Design the upright plate that carries one side of a motor above a base plate; a second one stands opposite. Datum: top of the base plate, and its front foot screw as y = 0.

- M6 screws come up through the base plate at y = 0, 103 and 207. The base plate ends at y = 225.
- The front motor mount takes two M6 screws at (y, z) = (34.6, 234.9) and (30.8, 213.2).
- The rear mount takes two M6 bolts at (221.0, 202.0) and (217.2, 180.3).
- Both mounts press flat on your plate's inner face. The motor's axis falls 10 degrees toward the rear.

For service the rear bolts are only slackened, from behind. Then motor and rear mount must slide out rearward along the axis, bolts included.

Each plate carries up to 200 N of weight, and 35 N either way when the motor brakes. The motor needs air. The surroundings are damp. Quantity: 600 a year.

The plate must hold two mounts in line and let one of them leave to the rear. I mill it from 9.53 mm 6061 tooling plate, which is flat as bought, and anodise it against damp.

The front mount has plain 6.6 mm holes. The rear bolts lie in slots 6.6 mm wide that follow the 10 degree axis and run out through the rear edge. Slackened bolts slide out with the motor.

The foot screws enter the lower edge in M6 threads 15 mm deep. The thickness leaves about 1.8 mm beside each thread.

A window with 15 mm corners lets air reach the motor and saves about 0.5 kg. The uprights beside it are at least 39 mm wide. Under 235 N they see 235 / (2 x 39 x 9.53) = 0.3 MPa, so the plate is sized for stiffness and threads, not strength.

Outline, window, slots and holes are milled from one side; the foot threads are tapped in a jig.

The part in OpenSCAD (millimetres):

```openscad
// Cheek, drawn lying flat: x is the brief's y + 243, y is the brief's z + 39.06, and z runs through the thickness.

$fn = 96;
eps = 0.01;

TILT = 10;
CLEAR_6 = 6.6;
BOARD = 9.53;
SKIRT_Z = 133;
RECESS = 11;
AXIS_H = 197;
ISOLATOR_H = 20;
BASE_BACK = 468;
BASE_T = 9.53;
BASE_Z = BOARD + ISOLATOR_H + BASE_T;
CHEEK_T = 9.53;
CHEEK_FRONT = 225;
CHEEK_TOP_V = 2;
CHEEK_FOOT_YS = [243, 346, 450];
CHEEK_SCREW_VS = [-10, -32];
CHEEK_HOLE_D = 6;
CHEEK_HOLE_DEPTH = 15;
CHEEK_NOSE = 3;
CHEEK_TAIL = 4;
CHEEK_SLOT_L = 18;
CHEEK_SILL_YS = [275, 430];
CHEEK_SILL_Z = 75;
CHEEK_LINTEL_V = -45;
CHEEK_WEBS = [25, 22];
CHEEK_WINDOW_R = 15;
MOUNT_FROM = 230;
FRONT_MOUNT_T = 15.88;
REAR_MOUNT_T = 12.7;
MOTOR_L = 175;
MOTOR_FROM = MOUNT_FROM + FRONT_MOUNT_T;
MOTOR_TO = MOTOR_FROM + MOTOR_L;
TAIL = MOTOR_TO + REAR_MOUNT_T;

// Turns a depth along the motor's axis and a height square to it into level and upright distances.
function lean(depth, height) =
    [depth * cos(TILT) + height * sin(TILT), height * cos(TILT) - depth * sin(TILT)];

// The drawing's x and y of a point given by its depth along the motor's axis and its height v above that axis.
function side_view(depth, v) = [0, SKIRT_Z] + lean(RECESS + depth, AXIS_H + v);

CHEEK_SCREWS = [for (v = CHEEK_SCREW_VS) side_view(MOUNT_FROM + FRONT_MOUNT_T / 2, v)];
MOUNT_BOLTS = [for (v = CHEEK_SCREW_VS) side_view(MOTOR_TO + REAR_MOUNT_T / 2, v)];

top = [for (depth = [TAIL + CHEEK_TAIL, MOUNT_FROM - CHEEK_NOSE]) side_view(depth, CHEEK_TOP_V)];
lintel = [for (depth = [MOTOR_TO - CHEEK_WEBS[1], MOTOR_FROM + CHEEK_WEBS[0]])
    side_view(depth, CHEEK_LINTEL_V)];

// The rear mount's bolts lie in open slots: slackened by a spanner from behind, they slide out with the motor.
module cheek_slots() {
    for (p = MOUNT_BOLTS)
        translate(p) rotate(-TILT) hull() {
            circle(d = CLEAR_6);
            translate([CHEEK_SLOT_L, 0]) circle(d = CLEAR_6);
        }
}

module window() {
    offset(r = CHEEK_WINDOW_R) offset(delta = -CHEEK_WINDOW_R)
        polygon(concat([for (y = CHEEK_SILL_YS) [y, CHEEK_SILL_Z]], lintel));
}

module outline() {
    difference() {
        polygon(concat([[CHEEK_FRONT, BASE_Z], [BASE_BACK, BASE_Z]], top));
        window();
        cheek_slots();
        for (p = CHEEK_SCREWS)
            translate(p) circle(d = CLEAR_6);
    }
}

module cheek() {
    difference() {
        linear_extrude(height = CHEEK_T) outline();
        for (y = CHEEK_FOOT_YS)
            translate([y, BASE_Z - eps, CHEEK_T / 2]) rotate([-90, 0, 0])
                cylinder(d = CHEEK_HOLE_D, h = CHEEK_HOLE_DEPTH + eps);
    }
}

cheek();
```
